Keep stones and fingers out of a water jet's intake, without starving the pump of its 6.3 litres a second.

The intake is in the bottom of a round hull, 130 mm across. Stations run forward from the hull's stern face. The opening is 54 mm wide with round ends, from station 73 to 182, on the keel line. Six M4 threads in the duct inside the hull lie 35° either side of the keel, at stations 68, 128 and 188. These screws also clamp the duct to the hull. They are started first; the duct then moves up to 0.5 mm fore or aft before they are tightened.

On a slipway the boat stands on this part. It lives in salt water and grit. Sixty are needed yearly.

The part is a plate curved to the hull: 2 mm 5052-H32, laser-cut flat, rolled to 65 mm inside radius and anodised all over. Being thin, it adds only 2 mm to the draught.

It reaches 45° either side of the keel and from station 58 to 198, about 10 mm past every screw. These solid margins lie on the hull, spread the screws' pull and carry much of the boat's weight when it is beached.

Eighteen slots, in three rows of six, are 6.5 mm wide, too narrow for a finger. The bars between them are about 3 mm wide, and 4 mm between rows. The opening's round ends cover part of the corner slots. About 3,300 mm² stays open, so the water enters at roughly 2 m/s.

The screw holes are 5 mm, which gives the M4 screws the 0.5 mm of movement each way.

The part in CadQuery (millimetres):

```python
"""Intake grille."""

import math
import cadquery as cq

FLOAT_D = 130
GRILLE_T = 2
FLOAT_R = FLOAT_D / 2
SOLE_ANGLE = 45
SOLE_SPAN = (58, 198)
MOUTH_SPAN = (73, 182)
GRILLE_SCREW_ANGLE, GRILLE_SCREW_STATIONS, GRILLE_SCREW_HOLE = 35, (68, 128, 188), 5  # the holes let the duct draw up to the stern
GRILLE_SLOTS, GRILLE_SLOT_W, GRILLE_SLOT_PITCH = 6, 6.5, 8.4  # pitch in degrees
GRILLE_ROWS, GRILLE_BAR = 3, 4


def off_keel(angle, station, radius):
    """A place on the hull, so many degrees from its keel line, with +Z outward."""
    out = cq.Vector(math.sin(math.radians(angle)), -math.cos(math.radians(angle)), 0)
    return cq.Plane(origin=out * radius + cq.Vector(0, 0, station), xDir=(0, 0, 1), normal=out)


def grille_screws(radius):
    return [off_keel(side * GRILLE_SCREW_ANGLE, z, radius) for side in (-1, 1) for z in GRILLE_SCREW_STATIONS]


def keel_plate(inner_r, outer_r, angle, span):
    """A curved plate that lies along the keel line."""
    s, c = math.sin(math.radians(angle)), math.cos(math.radians(angle))
    return (
        cq.Workplane("XY", origin=(0, 0, span[0]))
        .moveTo(-inner_r * s, -inner_r * c)
        .threePointArc((0, -inner_r), (inner_r * s, -inner_r * c))
        .lineTo(outer_r * s, -outer_r * c)
        .threePointArc((0, -outer_r), (-outer_r * s, -outer_r * c))
        .close()
        .extrude(span[1] - span[0])
    )


GRILLE_SLOT_L = (MOUTH_SPAN[1] - MOUTH_SPAN[0] + GRILLE_BAR) / GRILLE_ROWS - GRILLE_BAR
GRILLE_SLOT_PLACES = [((k - (GRILLE_SLOTS - 1) / 2) * GRILLE_SLOT_PITCH, MOUTH_SPAN[0] + GRILLE_SLOT_L / 2 + row * (GRILLE_SLOT_L + GRILLE_BAR)) for row in range(GRILLE_ROWS) for k in range(GRILLE_SLOTS)]

grille = keel_plate(FLOAT_R, FLOAT_R + GRILLE_T, SOLE_ANGLE, SOLE_SPAN)
for angle, station in GRILLE_SLOT_PLACES:
    slot = cq.Workplane(off_keel(angle, station, FLOAT_R)).slot2D(GRILLE_SLOT_L, GRILLE_SLOT_W)
    grille = grille.cut(slot.extrude(2 * GRILLE_T, both=True))
for place in grille_screws(FLOAT_R):
    grille = grille.cut(cq.Workplane(place).circle(GRILLE_SCREW_HOLE / 2).extrude(2 * GRILLE_T, both=True))

result = grille
```
